A hedge cutter rides on a square post, which is tilted at its foot by a hydraulic linkage. Two parallel plates join the post, the tilt joint and the linkage.

All positions are from the tilt joint's centre, with the post upright; x is negative toward the hedge.
- Tilt hub: 55 mm outside, welded in.
- Link pin: 25 mm, at x = −95, y = 55. The link's line passes the joint at 100 mm with the post upright, but at only 47 mm at full tilt.
- Post: 50 mm square tube, centred at x = −210, starting at y = 111. The plates lie against its two sides, 50 mm apart.
- Pin of a small lifting cylinder: 16 mm, at x = −147, y = 283.
- Hub of the linkage's rocker: 45 mm outside, at x = 67, y = 76. It is fixed to the arm that carries the tilt joint, and crosses the planes of both plates. The post tilts by 215°, anticlockwise with the hedge on the left, which brings the plates' lower edge up to this hub.
- The link turns the assembly with up to 2.3 kN m; the small cylinder pushes with up to 8.5 kN.
- The cutter shakes it constantly.

Forty plates a year.

Four things have to be tied together in one plane, so each side is a single flat plate, 10 mm S355, laser-cut. Separate brackets would need jigs to hold the pins' positions.

The link pin is √(95² + 55²) = 110 mm from the joint, but at full tilt the link's line passes the joint at only 47 mm. There 2.3 kN m takes 49 kN; over two plates and a 25 mm pin that presses with 98 MPa, well under the 355 MPa at which the steel yields.

Along the post the plate runs from y = 113 to 308, which gives 195 mm of lap for the welds. Its edge stops 12 mm inside the post's outer edge, so there is a ledge for the fillet.

The outline has a 42 mm radius round the hub's hole and 25 mm round the small cylinder's pin. Between them the edge is hollowed with a 45 mm radius, which takes out steel that carries little.

Near the link pin the outline has a 27 mm radius, with which the lower edge clears the rocker's hub by 3 mm at full tilt. A 32 mm radius about the same centre would leave only 0.4 mm. Welding can use that up, and the linkage would then drive the plates into the hub.

The pin holes are finished in pairs after welding.

The part in FreeCAD (millimetres):

```python
"""Knuckle plate."""

import math
import FreeCAD as App
import Part
from FreeCAD import Vector

WELD_GAP = 0.3  # a piece that is welded into a cut-out is this much smaller
MAST_X = 160
PIVOT_Z = 2085
PIN_D = 25
BOOM_L = 1250
BOOM_LEAN = 8.5
SIDE_T = 10  # the plate's thickness
CRANK_PIN = (-95, 55)
TILT_HUB_D = 55
POST_X = -235
POST_LOW = 960
SLIDE_X = -172
SLIDE_LOW = 1132
SLIDE_PIN_D = 16


def around(*circles):
    """A face drawn anticlockwise round circles (x, y, r); a negative r is a hollow corner, 0 a sharp one."""
    rim = lambda c, a: Vector(c[0] + c[2] * math.cos(a), c[1] + c[2] * math.sin(a), 0)
    pairs = list(zip(circles, circles[1:] + circles[:1]))
    normals = [math.atan2(b[1] - a[1], b[0] - a[0]) - math.acos((a[2] - b[2]) / math.dist(a[:2], b[:2])) for a, b in pairs]
    edges = []
    for k, (a, b) in enumerate(pairs):
        before, after = normals[k - 1], normals[k]
        turn = (after - before) % math.tau - (math.tau if a[2] < 0 else 0)
        if a[2]:
            edges.append(Part.Arc(rim(a, before), rim(a, before + turn / 2), rim(a, after)).toShape())
        edges.append(Part.LineSegment(rim(a, after), rim(b, after)).toShape())
    return Part.Face(Part.Wire(edges))


def holes(d, *points):
    return [Part.makeCylinder(d / 2, SIDE_T + 2, Vector(x, y, -1)) for x, y in points]


lean = math.radians(BOOM_LEAN)
TILT_AT = (MAST_X - BOOM_L * math.sin(lean), PIVOT_Z - BOOM_L * math.cos(lean))

post, low, eye = POST_X - TILT_AT[0], POST_LOW - TILT_AT[1], (SLIDE_X - TILT_AT[0], SLIDE_LOW - TILT_AT[1])
plate = around((0, 0, 42), (-55, 150, -45), (*eye, 25), (post - 3, eye[1] + 15, 10), (post - 3, low + 12, 10), (CRANK_PIN[0] - 35, CRANK_PIN[1] - 2, 27))  # the last radius keeps the lower edge off the rocker's hub at full tilt
plate = plate.extrude(Vector(0, 0, SIDE_T))
plate = plate.cut(
    holes(TILT_HUB_D + WELD_GAP, (0, 0))
    + holes(PIN_D, CRANK_PIN)
    + holes(SLIDE_PIN_D, eye)
)

result = plate
Part.show(result)
```
